This hidden frame joins a moulded control bezel and a thin bowed front panel to the base of a lab instrument.

- Datum: x from the middle, y rearwards from the chamber axis, z from the bench.
- Base floor: top at z = 13.5; M4 screws come up at x = −130, 50 and 130, y = −202.
- Front panel: side flanges with inner faces at x = ±171.8; M4 screws from outside at y = −200, z = 40 and 135. Between them the panel stays forward of y = −226.
- Bezel: four bosses for 3.9 mm tapping screws end on a plane tilted 42° from horizontal, at x = ±163, with (y, z) = (−202.6, 196.9) and (−172.9, 223.7).
- Leave the middle behind the bezel open for boards and wires.
- Load: a 20 N push at an upper boss.
- It must be earthed through the base. Dry interior, 800 a year.

Three neighbours meet here on three different planes, and one folded sheet can reach them all. It is 1.5 mm galvanised DX51D, laser-cut and folded. It needs no paint, and its bare zinc passes the earth connection to the base, whose own paint must be masked under the foot.

- A flat upright at y = −215 stays behind the panel's bow. Its foot turns rearwards and carries three clinch nuts.
- Side wings reach back 27 mm and hold the nuts for the panel's flanges.
- Only two arms, 28 mm wide, rise to the bezel at the ends. The space between them stays free for boards and wires.
- The arms bend back to the 42° plane. With 20 N square to that plane at one upper screw, the lever to the arm's root is 67 mm and the stress 20 × 67 / (28 × 1.5² / 6) = 128 MPa, just below the sheet's yield of about 140.

CAD program (CadQuery, mm):

```python
"""Front frame."""

import math
import cadquery as cq

CLEAR = {3: 3.4, 4: 4.5, 5: 5.5, 6: 6.6}  # clearance holes
CLINCH = {3: 4.2, 4: 5.4, 5: 6.4}  # holes for clinch nuts and standoffs
HALF = 174.5
FLOOR = 12
DECK = 250
SHEET = 1.5
PANEL_T = 1
BED, INSIDE, PAINT = FLOOR + SHEET, HALF - SHEET, 0.2  # nested sheets leave room for their coats
BELT = 161  # the bezel meets the front panel
FRAME_Y, FLANGE_Y = -215, -188
SLOPE = 42
CREASE_Y = -188.5
PANEL = cq.Plane((0, CREASE_Y, DECK), (1, 0, 0), (0, -math.sin(math.radians(SLOPE)), math.cos(math.radians(SLOPE))))
TAB_Z = -30
TAB_HOLES = [(x, y) for x in (-163, 163) for y in (-46, -6)]
FRAME_HOLES = [(x, FRAME_Y + 13) for x in (-130, 50, 130)]
FRONT_HOLES = [(FLANGE_Y - 12, z) for z in (40, 135)]


def fold(plane, line, start, end, t=SHEET, inside=1):
    """A strip of sheet about a middle line in the plane, bent at so many thicknesses inside, from start to end along the plane's normal."""
    strip = cq.Workplane(plane).workplane(offset=start)
    for back, path in enumerate((line, line[::-1])):  # out along one side of the sheet, back along the other
        points = [cq.Vector(*p) for p in path]
        ways = [(b - a).normalized() for a, b in zip(points, points[1:])]
        sides = [cq.Vector(-w.y, w.x) * (t / 2) for w in ways]
        first, last = points[0] + sides[0], points[-1] + sides[-1]
        strip = strip.lineTo(first.x, first.y) if back else strip.moveTo(first.x, first.y)
        for k, corner in enumerate(points[1:-1]):
            reach = (inside + 0.5) * t * math.tan(ways[k].getAngle(ways[k + 1]) / 2)
            a = corner - ways[k] * reach + sides[k]
            b = corner + ways[k + 1] * reach + sides[k + 1]
            strip = strip.lineTo(a.x, a.y).tangentArcPoint((b.x, b.y), relative=False)
        strip = strip.lineTo(last.x, last.y)
    return strip.close().extrude(end - start)


x, y, z = INSIDE - PAINT - PANEL_T - SHEET / 2, FRAME_Y + SHEET / 2, BED + SHEET / 2
end = PANEL.toWorldCoords((0, 2, TAB_Z - SHEET / 2))
knee, flat = end.z - (end.y - y) * math.tan(math.radians(SLOPE)), x - 1.5 * SHEET

frame = fold("YZ", [(y, knee - 16), (y, z), (FRAME_Y + 23, z)], -flat, flat)
frame = frame.union(fold("XY", [(-x, FLANGE_Y), (-x, y), (x, y), (x, FLANGE_Y)], BED + 8, BELT - 6))
for start in (-flat, flat - 28):
    frame = frame.union(fold("YZ", [(y, BELT), (y, knee), (end.y, end.z)], start, start + 28))

frame = (
    frame
    .cut(cq.Workplane("XY", origin=(0, 0, FLOOR)).pushPoints(FRAME_HOLES).circle(CLINCH[4] / 2).extrude(5))
    .cut(cq.Workplane("YZ").pushPoints(FRONT_HOLES).circle(CLINCH[4] / 2).extrude(HALF, both=True))
    .cut(cq.Workplane(PANEL).workplane(offset=TAB_Z - 5).pushPoints(TAB_HOLES).circle(CLEAR[4] / 2).extrude(10))
)

result = frame
```
